- Backbone and heat sink of a slim LED bar over an aquarium; 50,000 a year.
- Sheds 3.1 W and stays below 60 °C in a 25 °C room.
- Hangs from one end on a friction neck, so every gram counts. Up to 0.5 N m enters at that end.
- Datum: the bar's mid-plane, z toward the light.
- End caps: each takes 12 mm of the bar, with 220 mm left between them. Their sockets fit an outline 32 mm wide and 9.5 mm thick, with faces of 65 mm radius.
- One cap is held by two 2.2 mm tapping screws, 7 mm deep, at y = ±13, z = −1.4.
- Circuit board: 15 mm wide, underside at z = 0.3, bonded down.
- Clear cover: arch 26.2 mm wide, with feet 1 mm thick and 29.5 mm across, standing at z = 0.5. It slides in from the end, and sealant goes in beside it by needle.
- Salt splashes.

Heat and a constant section both point to extruded aluminium, 6063-T6, sawn to 244 mm and anodised. Its exposed outline is about 47.5 mm round, so 3.1 W over 220 mm of length at 10 W/m²K means a rise of 30 K.

The section is hollow, with walls near 1 mm. The void saves about 45 g that the neck would otherwise hold up.

The screw ports are 1.7 mm bores that open into the void through 1 mm slits. The die then has one core instead of three, and the screws cut their own thread.

On the light side, a seat 0.2 mm deep and 15.4 mm wide locates the board. Ribs along both edges overhang grooves 1.4 mm high, which take the cover's feet with 0.25 mm to spare at each side. The ribs stop 0.8 mm short of the arch, which leaves the channel for sealant. Two shallow flutes run along each side.

The model, in FreeCAD:

```python
"""Housing. Hollow heat sink: a flat deck with a seat for the board, two screw ports, and two fluted edge ribs grooved for the cover."""

import math

import FreeCAD as App
import Part
from FreeCAD import Vector

BAR_W, BAR_OPEN = 32, 220  # width, and length between the caps
BAR_T, CROWN_R, CORNER_R = 9.5, 65, 1
SOCKET_L = 12  # depth in each cap
BAR_L = BAR_OPEN + 2 * SOCKET_L
WALL, EDGE_R, PLAY = 1, 0.3, 0.4  # the cover's feet are as thick as the wall
DECK_Z, RIB_W = 0.5, 2.1
FLUTE_R, FLUTE_ZS = 0.3, (0.1, -1.1)
PORT_D, PORT_SLIT, PORT_Y, PORT_Z, VOID_W = 1.7, 1, 13, -1.4, 24  # screw ports beside the housing's hollow
PORTS = [(side * PORT_Y, PORT_Z) for side in (1, -1)]
BOARD_W = 15
BOARD_Z = 0.3


def long_edges(shape):
    """The edges that run along the bar."""
    return [e for e in shape.Edges if e.BoundBox.XLength > BAR_L / 2]


def oval(grow=0):
    """The bar's outline, grown all round."""
    y, top = BAR_W / 2 + grow, BAR_T / 2 + grow
    z = math.sqrt((CROWN_R + grow) ** 2 - y**2) - (CROWN_R - BAR_T / 2)
    outline = Part.Wire([
        Part.Arc(Vector(0, -y, -z), Vector(0, 0, -top), Vector(0, y, -z)).toShape(),
        Part.makeLine(Vector(0, y, -z), Vector(0, y, z)),
        Part.Arc(Vector(0, y, z), Vector(0, 0, top), Vector(0, -y, z)).toShape(),
        Part.makeLine(Vector(0, -y, z), Vector(0, -y, -z)),
    ])
    bar = Part.Face(outline).extrude(Vector(BAR_L, 0, 0))
    return bar.makeFillet(max(CORNER_R + grow, EDGE_R), long_edges(bar))


def channel(width, height, z):
    """A full-length rectangular bar standing on height z."""
    return Part.makeBox(BAR_L, width, height, Vector(0, -width / 2, z))


def rod(radius, y, z):
    """A full-length round bar centred on (y, z)."""
    return Part.makeCylinder(radius, BAR_L, Vector(0, y, z), Vector(1, 0, 0))


void = oval(-WALL).common(channel(VOID_W, BAR_T, BOARD_Z - WALL - BAR_T))
void = void.makeFillet(WALL / 2, long_edges(void))
slit = channel(2 * PORT_Y, PORT_SLIT, PORT_Z - PORT_SLIT / 2)
ports = [rod(PORT_D / 2, y, z) for y, z in PORTS]
flutes = [rod(FLUTE_R, side * BAR_W / 2, z) for side in (1, -1) for z in FLUTE_ZS]

housing = oval().cut(channel(BAR_W - 2 * WALL, WALL + PLAY, DECK_Z))
housing = housing.cut(channel(BAR_W - 2 * RIB_W, BAR_T, DECK_Z)).removeSplitter()
rib_edges = [
    e for e in long_edges(housing)
    if round(abs(e.CenterOfMass.y), 2) <= BAR_W / 2 - WALL
]
housing = housing.makeFillet(EDGE_R, rib_edges)
housing = housing.cut(channel(BOARD_W + PLAY, BAR_T, BOARD_Z))
for tool in flutes + [void, slit] + ports:
    housing = housing.cut(tool)

result = housing.removeSplitter()
Part.show(result)
```
